- Closes the rear end of a robot's spring balancer, a cast barrel that swings slowly in coolant mist and metal dust.
- The barrel's end is a flat cast face, 176 mm across, not machined.
- In its middle is a 90 mm opening.
- Two M6 threads lie opposite each other on a 128 mm circle.
- Two M12 threads lie on the same circle, at right angles to the first two. Service staff put jacking screws into them; otherwise they must be covered.
- Moving parts inside stay 20 mm from the face.
- The other end of the barrel is vented, so no pressure builds up.
- 4,000 a year.

This piece carries nothing but itself, so it is a flat disc of 3 mm DC01, laser-cut and painted against the mist. It weighs 0.5 kg, and two M6 screws hold it. They also make it quick to take off when the jacking threads are needed.

The diameter is 170 mm. That stays 3 mm inside the edge of the flat face, so a casting slightly out of place still supports the rim. It also reaches 15 mm past the M12 threads and keeps dirt out of them.

With 20 mm of air behind it, the disc needs no dish or fold. The two 6.6 mm holes are cut in the same run as the outline.

The model, in FreeCAD:

```python
"""Balancer cover. z = 0 is on the axis about which the barrel swings, and z runs toward its vented end; the flat cast face is at z = -185."""

import math
import FreeCAD as App
import Part
from FreeCAD import Vector

CLEARANCE = {4: 4.5, 5: 5.5, 6: 6.6, 8: 9, 10: 11, 12: 13.5, 16: 17.5, 20: 24}


def polar(radius, angle):
    return radius * math.cos(math.radians(angle)), radius * math.sin(math.radians(angle))


CAN_BACK = -185
REAR_SCREWS = [Vector(*polar(128 / 2, angle), CAN_BACK) for angle in (90, 270)]

SHEET_T = 3
REAR_COVER_D = 170

piece = Part.makeCylinder(REAR_COVER_D / 2, SHEET_T, Vector(0, 0, CAN_BACK - SHEET_T))
holes = [
    Part.makeCylinder(CLEARANCE[6] / 2, SHEET_T + 1, screw - Vector(0, 0, SHEET_T + 0.5))
    for screw in REAR_SCREWS
]

result = piece.cut(holes)
Part.show(result)
```
